Please design the frame of a hand tool that cuts lids out of drums. Datum: the clamp pivot's vertical axis at x = y = 0; z = 0 is the tool's underside. Sizes in mm.

- Clamp arm: 6.5 thick, centred at z 41, on a 9 pin that it pulls toward -y with 6.4 kN.
- Handle tube: 26.9 outside, 23.9 bore, along y from y 133 at x 0, z 41.
- Channel: 19 wide outside, axis x -23.2, z 41, y 68 to 136; pushed toward +y with 3.2 kN.
- Gears, z 20 to 29: 28.5 across at (17, 41) and (54, 41), 27 at (35.5, 57.4). Their 16 bushes, 5.5 long, seat at z 30.
- Lower housing: joint at z 19; M5 screws at (35.5 ± 39, 41) and (35.5 ± 26, 61); 5 dowels at (35.5 ± 16, 70).
- Drum rim: top at z 30.5, against the gears from -y.

Damp yards; 3,000 a year.

One piece has to hold the pivot, the gears and the handle in line, so I forge it in S355 and mill the fits. The outside has 3.2° of draft and 1.5 mm edges.

The shank is 26.9 mm round, like the tube, and ends in a spigot with a cone that leaves a 1 mm groove for the weld. Its front is a fork with a 6.7 mm slot for the 6.5 mm arm. Each cheek keeps about 97 mm² beside the pin's hole: 3,200 N / 97 = 33 MPa on average, which leaves room for bending and the peak at the hole. The slot widens to 7.3 mm at its mouth, so that a twisting arm bears near the pin.

The gear pocket is open at the front. Its 5 mm roof carries the three bushes, and a scallop clears the left one, which stands 0.5 mm proud beside the shank. A ledge on the shank is cut to cradle the channel. The fork's underside and a lug at the far corner both lie at z 30.5 and ride on the rim.

CAD program (CadQuery, mm):

```python
"""Head."""

from math import radians, sqrt, tan
import cadquery as cq

DRAFT, EDGE_R = 3.2, 1.5  # head, base and arm lean by this draft
AXIS_Z = 41
SHANK_D, SHANK_END = 26.9, 133
FLAT_Z, FLAT_END = 10.5, 91
LEDGE_X, LEDGE_Z, LEDGE_FROM, LEDGE_TO = -19, 7.5, 78, 131  # the fill between shank and channel is forged on
SPIGOT_D, SPIGOT_L, SPIGOT_CONE_D = 23.3, 10, 24.9  # the cone leaves a groove 1 deep, which the weld fills
FORK_W, FORK_FLOOR = 6.7, 15
FORK_MOUTH_W, FORK_MOUTH_Y = 7.3, -8.5  # relieved, so that the arm's twist bears close to the rivet
PIVOT_D = 9
JOINT_Z, ROOF_Z, TOP_Z = 19, 30, 35
PARTING_Z = TOP_Z - EDGE_R
CASE_X, CASE_W, CASE_FRONT, CASE_BACK = 35.5, 96, 29, 81.5
CASE_BACK_R, CASE_CORNER_R, DRUM_R = 44, 3, 350
WINDOW_W, POCKET_PLAY, BLEND_R = 72, 1.25, 2
LUG_W, LUG_L, LUG_TOP = 10, 15.5, 39.5
LUG_FRONT = 16  # reaches 6 over the rim of a 286 pail
SCALLOP_D = 18
SCREW_D = 5
TAP_DEPTH = 8
SCREWS = [(CASE_X + side * x, y) for side in (-1, 1) for x, y in ((39, 41), (26, 61))]
DOWEL_D, DOWEL_L, DOWEL_FIT = 5, 10, 0.03  # so much tight in the base and free in the head
DOWELS = [(CASE_X + side * 16, 70) for side in (-1, 1)]
MODULE = 1.5
GEAR_TEETH = 17
PINION_TEETH = 16
GEAR_SPAN, GEAR_Y = 37, 41
GEARS = [(CASE_X + side * GEAR_SPAN / 2, GEAR_Y) for side in (-1, 1)]
PINION = (CASE_X, GEAR_Y + sqrt((MODULE * (GEAR_TEETH + PINION_TEETH) / 2) ** 2 - (GEAR_SPAN / 2) ** 2))
BUSH_D = 16
CHANNEL_T, CHANNEL_R, CHANNEL_Y, CHANNEL_L = 2, 7.5, 68, 68
CHANNEL_X, FLOOR_W = -23.2, 3  # a narrow flat floor carries the spring's tab
FLOOR_R = CHANNEL_R - FLOOR_W / 2


def rounded(corners):
    """A sketch from its corners (x, y, radius)."""
    points = [c[:2] for c in corners]
    sketch = cq.Sketch().polygon(points + points[:1])
    for x, y, radius in corners:
        if radius:
            sketch = sketch.reset().vertices(cq.selectors.NearestToPointSelector((x, y, 0))).fillet(radius)
    return sketch.reset()


def drafted(plan, z, height, edge=EDGE_R):
    """One die's share of a forging: from the parting at z, up or down, with a rounded far edge."""
    return (
        cq.Workplane("XY", origin=(0, 0, z))
        .placeSketch(plan)
        .extrude(height, taper=DRAFT)
        .faces(">Z" if height > 0 else "<Z")
        .edges()
        .fillet(edge)
    )


def drilled(d, depth, angle=140):
    """The room of a blind hole along +z, with the drill's point."""
    return (
        cq.Workplane("XZ")
        .polyline([(0, 0), (d / 2, 0), (d / 2, depth), (0, depth + d / 2 / tan(radians(angle / 2)))])
        .close()
        .revolve(360, (0, 0, 0), (0, 1, 0))
    )


def case_plan(z):
    """The housing's outline at height z: concave toward the drum, round behind."""
    inset = (PARTING_Z - z) * tan(radians(DRAFT))
    corner_r = CASE_CORNER_R - (AXIS_Z - z) * tan(radians(DRAFT))
    return (
        cq.Sketch()
        .push([(CASE_X, CASE_BACK / 2 - inset)])
        .rect(CASE_W - 2 * inset, CASE_BACK)
        .reset()
        .vertices(">Y")
        .fillet(CASE_BACK_R - inset)
        .reset()
        .push([(CASE_X, CASE_FRONT - DRUM_R)])
        .circle(DRUM_R + inset, mode="s")
        .reset()
        .vertices("<Y")
        .fillet(corner_r)
        .reset()
    )


def gear_pocket():
    """Room for the three gears, open to the front as the window."""
    reach = MODULE * (GEAR_TEETH + 2) / 2 + POCKET_PLAY
    height = ROOF_Z - JOINT_Z
    return (
        cq.Workplane("XY", origin=(0, 0, JOINT_Z))
        .moveTo(CASE_X, GEAR_Y)
        .slot2D(GEAR_SPAN + 2 * reach, 2 * reach)
        .extrude(height)
        .moveTo(*PINION)
        .circle(reach)
        .extrude(height)
        .polyline([(CASE_X - WINDOW_W / 2, 10), (CASE_X + WINDOW_W / 2, 10), (CASE_X + WINDOW_W / 2, CASE_FRONT),
                   (GEARS[1][0] + reach, GEAR_Y), (GEARS[0][0] - reach, GEAR_Y), (CASE_X - WINDOW_W / 2, CASE_FRONT)])
        .close()
        .extrude(height)
    )


def saddle_section():
    """Across the handle: the web that blends the shank into the housing's top."""
    foot = SHANK_D / 2 + (AXIS_Z - TOP_Z) * tan(radians(2 * DRAFT))
    return rounded([(-SHANK_D, 0, 0), (foot + BLEND_R, 0, 0), (foot + BLEND_R, TOP_Z, 0), (foot, TOP_Z, BLEND_R),
                    (SHANK_D / 2 - 0.05, AXIS_Z, 0), (-SHANK_D, AXIS_Z, 0)])


def trough(wall):
    """Across the channel: its inside (wall 0) or its outside."""
    half, r = CHANNEL_R + wall, FLOOR_R + wall
    return rounded([(0, -half, 0), (half, -half, r), (half, half, r), (0, half, 0)])


def head_forging():
    r = SHANK_D / 2
    # Shank with a ball nose, flats and a spigot for the tube
    head = (
        cq.Workplane("XY", origin=(0, 0, AXIS_Z))
        .moveTo(0, -r)
        .threePointArc((r * sqrt(0.5), -r * sqrt(0.5)), (r, 0))
        .lineTo(r, SHANK_END - r + SPIGOT_CONE_D / 2)
        .lineTo(SPIGOT_D / 2, SHANK_END + (SPIGOT_CONE_D - SPIGOT_D) / 2)
        .lineTo(SPIGOT_D / 2, SHANK_END + SPIGOT_L - 4)
        .lineTo(0, SHANK_END + SPIGOT_L)
        .close()
        .revolve(360, (0, 0, 0), (0, 1, 0))
    )
    for side, end in ((1, FLAT_END), (-1, CASE_FRONT + 5)):
        flat = rounded([(-r, AXIS_Z + side * FLAT_Z, 0), (end - 2, AXIS_Z + side * FLAT_Z, 3),
                        (end + 4, AXIS_Z + side * (r + 1), 0), (-r, AXIS_Z + side * (r + 1), 0)])
        head = head.cut(cq.Workplane("YZ", origin=(-r, 0, 0)).placeSketch(flat).extrude(SHANK_D))
    # Ledge for the channel
    ledge = rounded([(LEDGE_X, LEDGE_FROM, 3), (0, LEDGE_FROM, 3), (0, LEDGE_TO, 3), (LEDGE_X, LEDGE_TO, 3)])
    for side in (1, -1):
        head = head.union(drafted(ledge, AXIS_Z, side * LEDGE_Z))
    # Upper gear housing
    block = (
        cq.Workplane("XY", origin=(0, 0, JOINT_Z))
        .placeSketch(case_plan(JOINT_Z), case_plan(AXIS_Z).moved(cq.Location(cq.Vector(0, 0, AXIS_Z - JOINT_Z))))
        .loft(ruled=True)
    )
    saddle = block.intersect(cq.Workplane("XZ").placeSketch(saddle_section()).extrude(-2 * CASE_BACK))
    above = cq.Workplane("XY", origin=(CASE_X, 0, TOP_Z)).box(
        4 * CASE_W, 4 * CASE_W, SHANK_D, centered=(True, True, False)
    )
    case = block.cut(above).faces(">Z").edges().fillet(EDGE_R)
    head = head.union(case.union(saddle))
    # Lug that rides on the rim, level with the fork's underside
    lug = (
        cq.Sketch()
        .push([(CASE_X + (CASE_W - LUG_W) / 2 - 0.3, LUG_FRONT + LUG_L / 2)])
        .rect(LUG_W, LUG_L)
        .reset()
        .vertices()
        .fillet(2.5)
        .reset()
    )
    head = head.union(drafted(lug, PARTING_Z, LUG_TOP - PARTING_Z))
    return head.union(drafted(lug, PARTING_Z, AXIS_Z - FLAT_Z - PARTING_Z, 1))


head = head_forging()
# Fork
for y, width in ((FORK_FLOOR, FORK_W), (FORK_MOUTH_Y, FORK_MOUTH_W)):
    head = head.cut(cq.Workplane("XY", origin=(0, y - SHANK_D, AXIS_Z)).box(3 * SHANK_D, 2 * SHANK_D, width))
head = head.cut(cq.Workplane("XY", origin=(0, 0, AXIS_Z - SHANK_D / 2)).circle(PIVOT_D / 2).extrude(SHANK_D))
# Seat for the channel
head = head.cut(
    cq.Workplane("XZ", origin=(CHANNEL_X, CHANNEL_Y, AXIS_Z)).placeSketch(trough(CHANNEL_T)).extrude(-CHANNEL_L)
)
# Gear pocket, bush seats, and the scallop that clears the left bush
head = head.cut(gear_pocket())
head = head.cut(
    cq.Workplane("XY", origin=(0, 0, ROOF_Z)).pushPoints([*GEARS, PINION]).circle(BUSH_D / 2).extrude(TOP_Z - ROOF_Z)
)
head = head.cut(cq.Workplane("XY", origin=(*GEARS[0], TOP_Z)).circle(SCALLOP_D / 2).extrude(SHANK_D))
head = head.cut(cq.Workplane("XY", origin=(0, 0, JOINT_Z)).pushPoints(SCREWS).circle(SCREW_D / 2).extrude(TAP_DEPTH))
for x, y in SCREWS:
    head = head.cut(drilled(4.2, TAP_DEPTH + 3).translate((x, y, JOINT_Z)))
for x, y in DOWELS:
    head = head.cut(drilled(DOWEL_D + DOWEL_FIT, DOWEL_L / 2 + 2).translate((x, y, JOINT_Z)))

result = head
```
